- Sets the distance between a gear wheel and the rear ball bearing on a gearmotor's output shaft.
- Shaft under it: 17.01 mm diameter.
- Wheel side: flat steel face with a 28 mm bore, chamfered to 29 mm.
- Bearing side: a 6203, 8 mm from the wheel. Only its inner ring, about 24 mm outside, may be touched.
- Largest load comes at assembly: the wheel is backed through this part while the shaft is pressed in, with about 35 kN. In service it sees under 1 kN.
- Turns with the shaft, in oil.
- 4,000 a year.

The two faces want different diameters. At the wheel the part must reach well past the 29 mm chamfer, so it is 34 mm there. At the bearing it must stay on the inner ring, so it ends at 23 mm. A cone joins the two after a 2.5 mm rim, and the whole is 8 mm long.

In plain compression the narrow end is the weakest. Between 23 mm and the chamfered bore it has 158 mm², so 35 kN gives about 220 MPa. The load also steps inward by 5.5 mm between the middles of the two faces, which dishes the ring: 35 kN x 5.5 mm / 2π is about 31 N m round its section. Fully yielded, the section bears about 95 mm³ x 375 MPa, or 36 N m, in cold-drawn free-cutting steel. So it holds without hardening, but with little to spare and some yielding at its edges, and the bar must be cold-drawn: hot-rolled is too soft. A free-cutting grade suits a small part turned, bored and parted off from bar. It is then faced to length, since that length places the wheel. The 17.1 mm bore slides over the bearing seat without scoring it.

The part in FreeCAD (millimetres):

```python
"""Spacer."""

import FreeCAD as App
import Part
from FreeCAD import Vector

LEAD_IN = 0.5
WHEEL_2_W = 22
MESH_2 = -92
B6203 = (17, 40, 12)
WEB_SHOULDER = -61  # place along the shaft of the 6203's far face


def hub_bore(d, length):
    lead = LEAD_IN + 1
    bore = Part.makeCylinder(d / 2, length - 2 * LEAD_IN, Vector(0, 0, LEAD_IN))
    near = Part.makeCone(d / 2 + lead, d / 2, lead, Vector(0, 0, -1))
    far = Part.makeCone(d / 2, d / 2 + lead, lead, Vector(0, 0, length - LEAD_IN))
    return bore.multiFuse([near, far])


WHEEL_2_AT = MESH_2 - WHEEL_2_W / 2
WEB_BEARING = WEB_SHOULDER - B6203[2]
SPACER_L = WEB_BEARING - WHEEL_2_AT - WHEEL_2_W
SPACER_BORE, SPACER_D, SPACER_TIP_D = B6203[0] + 0.1, 34, 23

spacer = Part.makeCylinder(SPACER_D / 2, 2.5)
spacer = spacer.fuse(Part.makeCone(SPACER_D / 2, SPACER_TIP_D / 2, SPACER_L - 2.5, Vector(0, 0, 2.5)))
spacer = spacer.cut(hub_bore(SPACER_BORE, SPACER_L)).removeSplitter()

result = spacer
Part.show(result)
```
